A camera head tilts between two bearings, one in each side of a turret. Each sits in a cap, and both caps should be alike. Depths count outward from the cap's inner face.

- Turret: a 58 mm bore that ends at depth 6, in a face 72 mm wide. M3 threads, four on a 65 mm circle at 45°.
- Bearing 25 × 37 × 7, at depth 2 to 9, pushed in from inside. The hub in it is 28 mm thick further out.
- On one side a servo is screwed to the inner face: four M3 on a 49 mm circle at 45°, with a pilot that enters the bearing's seat.
- A V-ring seal runs on the outer face at about 18 mm radius. The head's bracket starts at depth 17.
- The tilt ends at a 5 mm pin, 24 mm from the axis, which stands out into the bracket's slot. The servo's peak is 4.8 N m.
- Rain; 40 a year.

Everything here is round about one axis, so I turn it from 6061, with spigot and bearing seat in one chucking. That keeps the two bearings in line across the turret.

The spigot is 57.94 mm and 6 mm long, and a 72 mm flange, 5 mm thick, takes the screws. The seat is 36.98 mm, 0.02 under the bearing's ring, for a press fit. It runs 9 mm deep and ends at a 2 mm lip with a 33 mm opening. The hub passes that, and the flange's face remains for the seal.

Both caps get the servo's M3 threads, 7 mm deep, although only one uses them. One drawing then serves for both.

At the stop, the pin takes 4.8 / 0.024 = 200 N. It sits in a reamed hole of 4.98 mm, 8 mm deep, with 3 mm of metal towards the bearing.

CAD program (CadQuery, mm):

```python
"""Tilt cap. Seat for a 6805 bearing; the right one also carries the servo."""

from math import cos, radians, sin
import cadquery as cq

PITCH = {3: 0.5, 4: 0.7, 5: 0.8, 6: 1, 8: 1.25, 10: 1.5}
CLEAR = {3: 3.4, 4: 4.5, 5: 5.5, 6: 6.6, 8: 9, 10: 11}
HEAD_BEARING = (25, 37, 7)
SERVO_ROOM = 58
SERVO_PCD = 49
LIP = 2
LIP_D = 33
HEAD_SEAT = HEAD_BEARING[1] - 0.02
PIN_HOLE = 4.98
SERVO_THREAD = 7
TURRET_D = 72
TILT_STOP_R = 24
STOP_PIN_DEPTH = 7
CAP_SPIGOT, CAP_FLANGE, CAP_PCD = 6, 5, 65


def polar(r, angle):
    return r * cos(radians(angle)), r * sin(radians(angle))


def circle_of(d, count, first=0):
    return [polar(d / 2, first + k * 360 / count) for k in range(count)]


SERVO_SCREWS = circle_of(SERVO_PCD, 4, 45)
CAP_SCREWS = circle_of(CAP_PCD, 4, 45)


def turned(profile):
    """Revolves corners (radius, z) about z."""
    return cq.Workplane("XZ").polyline(profile).close().revolve(360, (0, 0, 0), (0, 1, 0))


def drilled(d, depth):
    """A blind hole that ends in the drill's point."""
    return turned([(0, 0), (d / 2, 0), (d / 2, -depth), (0, -depth - 0.3 * d)])


def tap_drill(d):
    return round(d - PITCH[d] + 0.01, 1)


def tapped(d, depth):
    """A blind thread, drilled three pitches deeper."""
    thread = cq.Workplane("XY").circle(d / 2).extrude(-depth)
    return thread.union(drilled(tap_drill(d), depth + 3 * PITCH[d]))


spigot, seat, top = SERVO_ROOM / 2 - 0.03, HEAD_SEAT / 2, CAP_SPIGOT + CAP_FLANGE

part = (
    turned([
        (seat, 0), (spigot, 0), (spigot, CAP_SPIGOT), (TURRET_D / 2, CAP_SPIGOT),
        (TURRET_D / 2, top), (LIP_D / 2, top), (LIP_D / 2, top - LIP), (seat, top - LIP),
    ])
    .faces("<Z").edges().chamfer(0.5)
    .faces(">Z").edges(cq.selectors.RadiusNthSelector(-1)).chamfer(0.5)
    .faces(">Z").workplane(origin=(0, 0, top))
    .pushPoints(CAP_SCREWS).hole(CLEAR[3])
)

servo_thread = tapped(3, SERVO_THREAD).rotate((0, 0, 0), (1, 0, 0), 180)
for x, y in SERVO_SCREWS:
    part = part.cut(servo_thread.translate((x, y, 0)))

part = part.cut(drilled(PIN_HOLE, STOP_PIN_DEPTH + 1).translate((TILT_STOP_R, 0, top)))

result = part
```
